Floor of a wafer robot's turning drum; it joins the spindle below to the lift's frame above. Polar positions are from the turning axis, with 0° at the first rod.

- Spindle: head 47.96 mm; four M4 threads on 33 mm diameter from 80°; 3 mm dowel at radius 16.5, 35°. Leads rise through its middle, round a fixed 3 mm vacuum pipe on the axis.
- Two 8 mm guide rods at radius 43, 0° and 180°; the carriage sets their spacing.
- Six 9.5 mm posts: radius 43, 90° and 270°; radius 78.75, every 90°. Rods and posts have M3 end threads.
- Nut post: 24 mm, radius 56, 45°, four M3 screws on 16 mm. A greased screw tip dips 2 mm below the floor.
- Skirt: bore 169; lip bore 144.4, 3.2 thick; four M3 screws on 157.5 from 65°; M4 stop screw at radius 80, 135°.
- Lift sensor: two M3 at x 64, y -1 and 18.
- Five M2.5 cable clips.
- Loads: 3.4 N m tilt, 2.5 N m turning.
- 200 a year.

Everything here is placed from one axis, so the disc is turned from 6061-T6 bar, and its seats and holes follow on the mill. It is 7 mm thick and 168.9 mm across. A step to 144 mm, 3.2 mm deep, lets the skirt's lip lie flush underneath.

The spindle's head enters a 48 mm seat 2 mm deep, which centres the drum; a dowel hole sets its angle. The leads pass a 20 mm hole that flares to 24 mm at the top, so they don't bend over a sharp edge.

One rod seat is 8 mm and locates its rod. The other is 8.2 mm, so the carriage can set the second rod parallel before it is clamped. Both are 2 mm deep and leave 1.8 mm of metal over the counterbored screw heads.

Under the lift screw is a blind pocket 9 mm wide and 3 mm deep. It clears the tip by 1 mm, and the 4 mm of metal below keeps grease and wear inside.

CAD program (FreeCAD, mm):

```python
"""Turntable."""

import math
import FreeCAD as App
import Part
from FreeCAD import Vector

EDGE = 0.4  # lead-in on turned edges
BREAK = 0.5  # chamfer on milled edges
FLOAT = 0.2  # play of what is lined up at assembly
DOWEL_D = 3
DOWEL_FREE = DOWEL_D + 0.02
CLEAR = {2: 2.4, 2.5: 2.9, 3: 3.4, 4: 4.5, 5: 5.5}
COUNTERBORE = {3: (6, 3.2), 4: (8, 4.2)}  # diameter, depth


def polar(r, angle, about=(0, 0)):
    return about[0] + r * math.cos(math.radians(angle)), about[1] + r * math.sin(math.radians(angle))


def bolt_circle(d, count, start=0, about=(0, 0)):
    return [polar(d / 2, start + 360 * k / count, about) for k in range(count)]


NUT_CIRCLE = 16
SENSOR_PITCH = 19
CLIP_ARM = 4.5
TURN_STOP_R = 80
TURN_STOP_ANGLE = 135
FLAG_ARM = 19
LIFT_FLAG = (64, -10.5)
LIFT_SENSOR = polar(FLAG_ARM, 90, LIFT_FLAG)
LIFT_SENSOR_SCREWS = bolt_circle(SENSOR_PITCH, 2, 90, LIFT_SENSOR)
SPINDLE_HEAD = 48
SPINDLE_CIRCLE = 33
SPINDLE_SCREWS, TABLE_DOWEL = bolt_circle(SPINDLE_CIRCLE, 4, 80), polar(SPINDLE_CIRCLE / 2, 35)
FLOOR_T = 7
SKIRT_BORE, SKIRT_LIP, LIP_T, LEADS_BORE = 169, 144, COUNTERBORE[3][1], 20
TURNTABLE = [(SKIRT_LIP, LIP_T), (SKIRT_BORE - 0.1, FLOOR_T - LIP_T)], [(SPINDLE_HEAD, 2), (LEADS_BORE, FLOOR_T - 4), (LEADS_BORE, LEADS_BORE + 4, 2)]
INNER_CIRCLE, OUTER_CIRCLE = 86, 157.5
RODS = bolt_circle(INNER_CIRCLE, 2, 0)
STAYS = bolt_circle(INNER_CIRCLE, 2, 90)
OUTER_POSTS = bolt_circle(OUTER_CIRCLE, 4, 0)
POSTS = STAYS + OUTER_POSTS
SKIRT_SCREWS = bolt_circle(OUTER_CIRCLE, 4, 65)
TURN_STOP = polar(TURN_STOP_R, TURN_STOP_ANGLE)
ROD_D = 8
ROD_SEAT = 2
ROD_LEAD_IN = 0.3
ROD_SEATS = (ROD_D, ROD_D + FLOAT)  # the first rod is located; the second is set parallel by the carriage, then clamped
SERVICE_ANGLE = 45
LIFT_R = 56
LIFT_MOTOR = polar(LIFT_R, SERVICE_ANGLE)
NUT_POST_D = 24
NUT_POST_SEAT = 1
LEAD_POCKET = (9, 3)
NUT_SCREWS = bolt_circle(NUT_CIRCLE, 4, 0, LIFT_MOTOR)
LIFT_LANE, EARTH_LANE, SENSOR_LANE, REACH_LANE, FLOOR_LANE = 107, 120, 133, 146, 28
CLIP_R = 45
FLOOR_CLIP_R = 33
FLOOR_CLIPS = [(CLIP_R, lane) for lane in (LIFT_LANE, REACH_LANE, SENSOR_LANE, EARTH_LANE)] + [(FLOOR_CLIP_R, FLOOR_LANE)]
FLOOR_CLIP_SCREWS = [polar(CLIP_ARM, lane + 90, polar(r, lane)) for r, lane in FLOOR_CLIPS]


def on_top(points, z):
    """Places on a face that looks up."""
    return [App.Placement(Vector(x, y, z), App.Rotation()) for x, y in points]


def under(points, z):
    """Places on a face that looks down."""
    return [App.Placement(Vector(x, y, z), App.Rotation(Vector(1, 0, 0), 180)) for x, y in points]


def drilled(d, depth, wide=None):
    """A hole down from the origin; wide: (diameter, depth) of its counterbore."""
    hole = Part.makeCylinder(d / 2, depth, Vector(0, 0, -depth))
    if wide:
        hole = hole.fuse(Part.makeCylinder(wide[0] / 2, wide[1], Vector(0, 0, -wide[1]))).removeSplitter()
    return hole


def sunk(d, depth):
    """A counterbored hole for a socket cap screw."""
    return drilled(CLEAR[d], depth, COUNTERBORE[d])


def seat(d, depth, edge=BREAK):
    """A bore with its lead-in."""
    bore = Part.makeCylinder(d / 2, depth, Vector(0, 0, -depth))
    lead_in = Part.makeCone(d / 2 - edge, d / 2 + edge, 2 * edge, Vector(0, 0, -2 * edge))
    return bore.fuse(lead_in).removeSplitter()


def cut(body, tool, places):
    return body.cut([tool.transformed(place.toMatrix()) for place in places])


def profile(steps, bore=False, edge=EDGE):
    """Points (radius, z) along turned steps, with a lead-in on every square outside corner."""
    points, z = [], 0
    for step in steps:
        points += [p for p in ((step[0] / 2, z), (step[-2] / 2, z + step[-1])) if p not in points]
        z += step[-1]
    inward = 1 if bore else -1
    ends = [(points[0][0] + 3 * inward, 0), *points, (points[-1][0] + 3 * inward, z)]
    out = []
    for a, p, b in zip(ends, ends[1:], ends[2:]):
        face, side = (a, b) if a[1] == p[1] else (b, a)
        if face[1] == p[1] and side[0] == p[0] and (face[0] - p[0]) * inward > 0:
            c = min(edge, 0.4 * abs(face[0] - p[0]), 0.3 * abs(side[1] - p[1]))
            pair = [(p[0] + inward * c, p[1]), (p[0], p[1] + math.copysign(c, side[1] - p[1]))]
            out += pair if face is a else pair[::-1]
        else:
            out.append(p)
    return out


def turned(outside, bore, edge=EDGE):
    """The half section of a turned piece, to be revolved about z."""
    section = profile(outside, False, edge) + profile(bore, True, edge)[::-1]
    points = [Vector(r, 0, z) for r, z in section]
    return Part.Face(Part.makePolygon(points + points[:1]))


table = turned(*TURNTABLE).revolve(Vector(0, 0, 0), Vector(0, 0, 1), 360)
table = cut(table, drilled(CLEAR[4], FLOOR_T), on_top(SPINDLE_SCREWS, FLOOR_T))
table = cut(table, sunk(3, FLOOR_T), under(RODS + POSTS + NUT_SCREWS, 0))
for rod, d in zip(RODS, ROD_SEATS):
    table = cut(table, seat(d, ROD_SEAT, ROD_LEAD_IN), on_top([rod], FLOOR_T))
table = cut(table, drilled(*LEAD_POCKET, (NUT_POST_D, NUT_POST_SEAT)), on_top([LIFT_MOTOR], FLOOR_T))
table = cut(table, drilled(DOWEL_FREE, FLOOR_T), under([TABLE_DOWEL], 0))
table = cut(table, drilled(2.5, FLOOR_T), under(FLOOR_CLIP_SCREWS, 0))
table = cut(table, drilled(3, FLOOR_T), under(LIFT_SENSOR_SCREWS + SKIRT_SCREWS, 0))
table = cut(table, drilled(4, FLOOR_T), under([TURN_STOP], 0))

result = table.removeSplitter()
Part.show(result)
```
